The flooded nose of an underwater vehicle carries heavy instruments and needs at least 3 kg of lift ahead of them. Stations are measured aft from the nose tip.
- Nose cone, inside radius: 92.8 mm at station 115, 113.2 at 170, 128.6 at 224. It slides on last, from ahead.
- A fixed probe runs along the axis, 32 mm in diameter from station 30 to 224. Behind that, its 44 mm base and a cable need the room.
- Depth 20 m, or 0.2 MPa, again and again; fresh water and sea.
- The lift must not fade as the piece is knocked or scratched.
- It must come out without tools once the cone is off.
- Five a year.

Lift that survives a scratch means closed cells all the way through, not a hollow float. I use rigid closed-cell PVC foam, in a grade whose crush strength is several times 0.2 MPa, and turn it from a block.

The block fills the nose from station 115 to 224. Two straight tapers, 180 to 222 mm and 222 to 253 mm across, follow the curved cone with 2 to 3 mm to spare, so the cone slides over without rubbing. That gives 4.1 L. At 80 kg/m³ the foam weighs 0.3 kg and lifts about 3.7 kg.

The bore is 32.5 mm on the 32 mm probe, because a press fit is too tight to pull off by hand. Rigid foam of this weight has a modulus near 80 MPa, so with a 31.6 mm bore the 0.4 mm of squeeze would press with about 0.7 MPa on 110 cm² of probe; at a friction of 0.3 the block would take some 2 kN to move. With 0.5 mm of clearance the foam slides on and off by hand and rests on the level probe while the cone goes on. The cone shuts it in, with up to 7 mm of play forward. It needs no screw or glue.

CAD program (FreeCAD, mm):

```python
"""Nose foam."""

import FreeCAD as App
import Part
from FreeCAD import Vector

TUBE_FROM = 440
CAP_WET = 14
NOSE_POST_LENGTH = 194
PAYLOAD_T = 6
PAYLOAD_X = TUBE_FROM + CAP_WET - NOSE_POST_LENGTH - PAYLOAD_T
PROBE_D = 32
PROBE_BASE = (44, 30)
FOAM_FROM = 115
FOAM_TO = PAYLOAD_X - PROBE_BASE[1]
CHAMFER = 0.5  # on both edges of the bore

# rigid closed-cell PVC; it floats the payload, and slides on the probe by hand
bore_r = (PROBE_D + 0.5) / 2
half_section = [
    (180 / 2, FOAM_FROM),
    (222 / 2, 170),
    (253 / 2, FOAM_TO),
    (bore_r + CHAMFER, FOAM_TO),
    (bore_r, FOAM_TO - CHAMFER),
    (bore_r, FOAM_FROM + CHAMFER),
    (bore_r + CHAMFER, FOAM_FROM),
]
points = [Vector(r, 0, z) for r, z in half_section]
profile = Part.Face(Part.makePolygon(points + points[:1]))

result = profile.revolve(Vector(0, 0, 0), Vector(0, 0, 1), 360)
Part.show(result)
```
